Design the seat on which a small solenoid valve for dry, clean gases closes. The valve is a cartridge that screws into a manifold block, and the seat must come out with it. Take z = 0 at the rubber face of the closed plunger, with z rising towards the plunger.

- The rubber is 3.8 mm across, flush in a 6 mm steel nose. A spring presses it down with 3.3 N, and it needs about 2 MPa to seal.
- The plunger lifts 0.6 mm. This stroke must be set within 0.03 mm at assembly, whatever the tolerances of the other parts.
- The cartridge's tube has a 7.00 mm bore that ends at z = −3.7. Gas enters through windows in it, from z = −1.2 to 1.8.
- Below, the block has a 7.00 mm reamed socket from z = −4.9 to −7.7, which leads to the outlet. A 1 mm cord O-ring must part it from the gas outside the tube.
- Shut, the valve holds 1.33 bar against vacuum, either way.
- Bake-out is at 70 °C. Yearly need: 4,000.

With a 0.6 mm lift, the opening round the orifice's edge is π × d × 0.6. At d = 2.4 mm that equals the orifice's own area, so the lift does not throttle the hole. The crown is 2.7 mm across, measured after lapping, which leaves a sealing ring of 1.2 mm²: 3.3 N on it gives 2.7 MPa. With 1.33 bar below the seat and vacuum above, gas lifts the rubber with at most 0.133 × 5.7 = 0.8 N. That leaves 2.5 N, or 2.1 MPa, which is enough. A 2.8 mm crown has a ring of 1.6 mm², on which the same 2.5 N gives only 1.5 MPa, 0.5 MPa short of what the rubber needs.

The crown stands 1.2 mm above its shoulder. This keeps the plunger's steel nose off the seat and leaves the windows open.

A 7.03 mm land is pressed into the tube against a gauge until the stroke is right, so no shoulder has to fix the depth. The lower body is only 6.85 mm and hangs free in the socket, so the tube alone locates the seat. Its groove, 5.5 mm at the root, squeezes the O-ring to 0.75 mm.

Behind the orifice the bore widens to 4 mm, so only 1.8 mm of the length is narrow. The seat is turned from 316L, which suits the gases and the bake-out, and its crown is then lapped.

The part in CadQuery (millimetres):

```python
"""Valve seat."""

import cadquery as cq

UNDERCUT = 1
BREAK = 0.3
GLAND = 0.75
GROOVE_W = 1.3
CAGE_END = -12
ORIFICE = 2.4
CROWN_D = 2.7  # after lapping; a wider crown seals too lightly against gas from below
CROWN_H = 1.2
SEAT_Z = -8.3
SEAT_L, SEAT_TIGHT, SEAT_LAND_D, SEAT_LIP, THROAT_D, ORIFICE_L = 7.1, 0.03, 6.85, 0.7, 4, 1.8
SLEEVE_BORE = 7


def thread(d, start, end, under=UNDERCUT):
    """Outline of a male thread, chamfered to its root at both ends."""
    return [(d - under, start), (d, start + under / 2), (d, end - under / 2), (d - under, end)]


def collar(d, start, end, edge=BREAK):
    """Outline of a plain diameter with both edges broken."""
    return thread(d, start, end, 2 * edge)


def groove(land, bore_d, start):
    """Outline of the groove for an O-ring that seals in a bore."""
    return [(land, start), (bore_d - 2 * GLAND, start), (bore_d - 2 * GLAND, start + GROOVE_W), (land, start + GROOVE_W)]


SEAT_GROOVE = SEAT_LIP - SEAT_L
SEAT_LINE = [*collar(SEAT_LAND_D, -SEAT_L, 0)[:2], *groove(SEAT_LAND_D, SLEEVE_BORE, SEAT_GROOVE), (SEAT_LAND_D, CAGE_END - SEAT_Z - BREAK),
             (SLEEVE_BORE + SEAT_TIGHT, CAGE_END - SEAT_Z), *collar(SLEEVE_BORE + SEAT_TIGHT, 0, -CROWN_H)[2:], (THROAT_D, -CROWN_H), (CROWN_D, 0)]


def section(line):
    """The half section between an outline and the z axis."""
    points = [(0, line[0][1]), *[(d / 2, z) for d, z in line], (0, line[-1][1])]
    return cq.Workplane("XZ").polyline(points).close()


seat = (
    section(SEAT_LINE)
    .revolve(360, (0, 0, 0), (0, 1, 0))
    .faces("<Z").workplane().hole(THROAT_D, SEAT_L - ORIFICE_L)
    .faces(">Z").workplane().hole(ORIFICE)
)

result = seat
```
